Design the piece that joins a wheel to its gear motor on a 1.35 kg combat robot. Distances run outward along the shaft from the end of the gearbox's boss.
- The shaft is 6 mm in diameter and ends at 15 mm. Its outer 12 mm has a flat, 2.5 mm from the axis.
- A fixed plate with a 16.5 mm hole surrounds the shaft from 4 to 5.5 mm; its screw heads reach 7.2 mm.
- The wheel's inner face is at 11.5 mm. It has a hexagon pocket, 13.05 mm across flats and 6 mm deep, then a 2 mm web with a 6.7 mm hole.
- Two 1/4-20 UNC jam nuts, 4 mm high each, hold the wheel.
- Torque reaches 0.28 N m, in both directions.
- The wheel must come off without loosening the hub.
- Yearly need: four.

The wheel's pocket is a hexagon, so I start from 12.7 mm hexagon bar in 7075. The drive faces are then the bar's own, with 0.35 mm of play, and nothing has to be milled. The corners measure 14.7 mm and turn freely in the 16.5 mm hole.

The body is 17 mm long. It starts 0.5 mm off the boss and ends at the bottom of the wheel's pocket. A stud of 10 mm follows, turned from the same bar: 2 mm for the web and 8 mm for the two nuts. A thread relief lies within the web.

The bore is reamed to 6 mm, 15 mm deep, and the shaft fills 14.5 mm of it. Its 5.8 mm pilot is finished with a flat-ended drill, 15.5 mm deep: the point of a common 118° drill would run on to 17.2 mm, into the root of the stud. An M3 set screw presses on the flat through one face of the hexagon. It sits 8.5 mm from the inner end, between the fixed plate's screw heads and the wheel, so a key reaches it with the wheel off and the wheel comes off without touching it.

The model, in build123d:

```python
"""Wheel hub.

z runs outward from the hub's inner end, which lies 0.5 mm beyond the end of the gearbox's boss.
WHEEL_Y and GEARBOX_Y are measured along the shaft from the robot's middle.
"""

from build123d import *

THREAD_LEAD = 0.9
LEAD_IN = 0.5
WHEEL_W = 8
WHEEL_Y = 85  # inner face
WHEEL_WEB = 2  # between the hub's pocket and the nuts
STUD_D = 6.35  # 1/4-20 UNC
STUD_L = 10
STUD_RELIEF = (4.7, 2)
GEARBOX_Y = 67.5  # front face
GEARBOX_BOSS = (12, 6)
SHAFT_D = 6
WHEEL_HUB_Y = GEARBOX_Y + GEARBOX_BOSS[1] + 0.5
WHEEL_HUB_L = WHEEL_Y + WHEEL_W - WHEEL_WEB - WHEEL_HUB_Y
WHEEL_HUB_BORE_L = 15
WHEEL_HUB_PILOT = (5.8, 15.5)  # drilled before reaming: diameter, depth
SET_SCREW_AT = 8.5
HEX_BAR = 12.7  # across flats
HEX_END_D = 12
HEX_CHAMFER = (1.5, 0.9)  # radial, axial
UP = (Align.CENTER, Align.CENTER, Align.MIN)


def hexagon_bar(length):
    """A length of hexagon bar with its corners turned off at both ends."""
    end_r, corner_r = HEX_END_D / 2, HEX_END_D / 2 + HEX_CHAMFER[0]
    with BuildPart() as bar:
        with BuildSketch():
            RegularPolygon(HEX_BAR / 2, 6, major_radius=False)
        extrude(amount=length)
        with BuildSketch(Plane.XZ):
            Polygon((0, 0), (end_r, 0), (corner_r, HEX_CHAMFER[1]), (corner_r, length - HEX_CHAMFER[1]), (end_r, length), (0, length), align=None)
        revolve(axis=Axis.Z, mode=Mode.INTERSECT)
    return bar.part


relief_r, thread, end = STUD_RELIEF[0] / 2, WHEEL_HUB_L + STUD_RELIEF[1], WHEEL_HUB_L + STUD_L
body = hexagon_bar(WHEEL_HUB_L)
with BuildPart() as hub:
    add(body)
    with BuildSketch(Plane.XZ):
        Polygon((0, WHEEL_HUB_L), (relief_r, WHEEL_HUB_L), (relief_r, thread), (STUD_D / 2, thread),
                (STUD_D / 2, end - THREAD_LEAD), (STUD_D / 2 - THREAD_LEAD, end), (0, end), align=None)
    revolve(axis=Axis.Z)
    Cylinder(WHEEL_HUB_PILOT[0] / 2, WHEEL_HUB_PILOT[1], align=UP, mode=Mode.SUBTRACT)
    Cylinder(SHAFT_D / 2, WHEEL_HUB_BORE_L, align=UP, mode=Mode.SUBTRACT)
    chamfer(hub.edges().group_by(Axis.Z)[0].sort_by_distance((0, 0, 0))[0], LEAD_IN)
    with BuildSketch(Plane.XZ):
        with Locations((0, SET_SCREW_AT)):
            Circle(3 / 2)  # tapped M3
    extrude(amount=-HEX_BAR, mode=Mode.SUBTRACT)

result = hub.part
```
